A pool robot senses that it has stopped by a vane on its back. The flow lays the vane over while the robot runs, and a counterweight rights it at a wall. Design the vane. Heights are from the mouth of its socket.

1. The socket's bore is 10.15 mm across the travel and 4.35 mm along it, 17 mm deep, narrowing by 0.6 degrees a side. Its outboard wall has a slot from 13.15 to 16.15 mm down, open to the outside.
2. The socket swings about an axis across the travel, 24 mm below its mouth.
3. At 0.25 m/s the water must hold the vane at 45 degrees against 9 mNm.
4. Room: 160 mm upward, 60 mm to either side. From 15 mm inboard of the socket's middle, the robot's back rises beside it: keep the lowest 35 mm free there, for a swing of 45 degrees either way.
5. It goes in by hand and comes out with a pen tip, for packing.
6. It gets knocked, in sun and chlorinated water. 30,000 a year.

Torque sets the size. The blade has about 63 cm² with its centre some 99 mm above the axis. At 45 degrees, with a flat plate's drag factor of 1.2, water at 0.25 m/s pushes with 0.12 N. That makes about 12 mNm against the 9 needed.

Weight up here works against the counterweight, so the blade is only 1.6 mm thick. Six cross ribs, 3.2 mm thick, stiffen it across its width. It ends 126 mm above the socket. Polycarbonate is tough enough to bend under a knock instead of breaking, and the piece moulds in a plain tool parted in its middle plane. Sun makes the plain grade brittle, so it must be a UV-stabilised one.

The stem is 10 × 4.2 mm and 16 mm long, tapered like the socket. From there the root thins gradually to the blade over 30 mm, so bending isn't concentrated at the mouth.

A slit 13 mm long frees a prong on the stem's outboard side. Its 0.7 mm barb clicks into the socket's slot, where a pen can press it back.

CAD program (FreeCAD, mm):

```python
"""Fin. x runs outboard across the travel, y along it, z up; the middle of the socket's mouth is at (87.5, 0, 170)."""

import math
import FreeCAD as App
import Part
from FreeCAD import Vector

FIN_X = 87.5
FIN_T, FIN_EDGE_X, FIN_RIB_Z, FIN_RIB_PITCH = 1.6, 44, 208.5, 14.3
FIN_RIBS = [(77, 96), (54, 104), (47, 111), (47, 118), (47, 110), (47, 94)]
SOCKET_TOP = 170
STEM = (10, 4.2)
STEM_L = 16
PRONG, PRONG_SLIT, PRONG_BARB, PRONG_Z = 1.6, (1.6, 13), 0.6, 156.7  # the stem clicks into its socket, and a pen presses the barb free


def lean(height, angle):
    return height * math.tan(math.radians(angle))


def along(y, corners):
    """Points at y from (x, z) corners."""
    return [Vector(x, y, z) for x, z in corners]


def polyline(y, *corners):
    return Part.makePolygon(along(y, corners)).Edges


def spline(y, *corners):
    curve = Part.BSplineCurve()
    curve.interpolate(along(y, corners))
    return [curve.toShape()]


def pad(points, direction):
    return Part.Face(Part.makePolygon(points + points[:1])).extrude(direction)


def stem(length):
    """The stem hangs from the socket's mouth and narrows by its draft."""
    ends = []
    for drop in (0, length):
        less = lean(drop, 0.6)
        x, y, z = STEM[0] / 2 - less, STEM[1] / 2 - less, SOCKET_TOP - drop
        corners = [(x, y), (x, -y), (-x, -y), (-x, y), (x, y)]
        ends.append(Part.makePolygon([Vector(FIN_X + cx, cy, z) for cx, cy in corners]))
    return Part.makeLoft(ends, True, True)


def rib(x0, x1, z, radius=1.6, corner=1.4):
    """A round bar along x with rounded ends."""
    flat = radius - corner
    near = corner * (1 - math.sqrt(0.5))
    a, b, c, d, e, f, g, h = along(0, [
        (x0, z), (x0, z + flat), (x0 + near, z + radius - near), (x0 + corner, z + radius),
        (x1 - corner, z + radius), (x1 - near, z + radius - near), (x1, z + flat), (x1, z),
    ])
    section = Part.Wire([
        Part.makeLine(a, b),
        Part.Arc(b, c, d).toShape(),
        Part.makeLine(d, e),
        Part.Arc(e, f, g).toShape(),
        Part.makeLine(g, h),
        Part.makeLine(h, a),
    ])
    return Part.Face(section).revolve(a, Vector(1, 0, 0), 360)


neck = (FIN_X - 7, FIN_X + 8)
side = -FIN_T / 2
profile = polyline(side, (FIN_EDGE_X + 1, 219), (FIN_EDGE_X - 1.5, 290), (FIN_EDGE_X + 2, 294))
profile += spline(side, (FIN_EDGE_X + 2, 294), (68, 296), (91, 289.5), (109, 276), (125.5, 255))
profile += polyline(side, (125.5, 255), (125, 250), (112.5, 231.5))
profile += spline(side, (112.5, 231.5), (104, 212), (99, 194), (neck[1], SOCKET_TOP))
profile += polyline(side, (neck[1], SOCKET_TOP), (neck[0], SOCKET_TOP))
profile += spline(side, (neck[0], SOCKET_TOP), (81, 191), (76, 207), (62, 215), (FIN_EDGE_X + 1, 219))
plate = Part.Face(Part.Wire(profile)).extrude(Vector(0, FIN_T, 0))

edge, end = FIN_X + STEM[0] / 2 - 0.15, SOCKET_TOP - STEM_L
tip = edge + PRONG_BARB + 0.1
barb = pad(
    along(-1.7, [(edge - 0.5, end + 0.4), (edge - 0.1, end + 0.4), (tip, PRONG_Z - 0.6), (tip, PRONG_Z), (edge - 0.5, PRONG_Z)]),
    Vector(0, 3.4, 0),
)
slit = Part.makeBox(
    PRONG_SLIT[0], 2 * STEM[1], 2 * PRONG_SLIT[1],
    Vector(edge - PRONG - PRONG_SLIT[0], -STEM[1], end - PRONG_SLIT[1]),
)
slit = slit.makeFillet(0.7, [e for e in slit.Edges if e.BoundBox.YLength > STEM[1]])
prong = stem(STEM_L).fuse(barb).cut(slit)

root = pad(
    [
        Vector(FIN_X - STEM[0] / 2, y, z)
        for y, z in [(-STEM[1] / 2, SOCKET_TOP), (STEM[1] / 2, SOCKET_TOP), (FIN_T / 2, 200), (-FIN_T / 2, 200)]
    ],
    Vector(STEM[0], 0, 0),
)
ribs = [rib(x0, x1, FIN_RIB_Z + k * FIN_RIB_PITCH) for k, (x0, x1) in enumerate(FIN_RIBS)]

fin = plate.multiFuse([prong, root] + ribs).removeSplitter()

result = fin
Part.show(result)
```
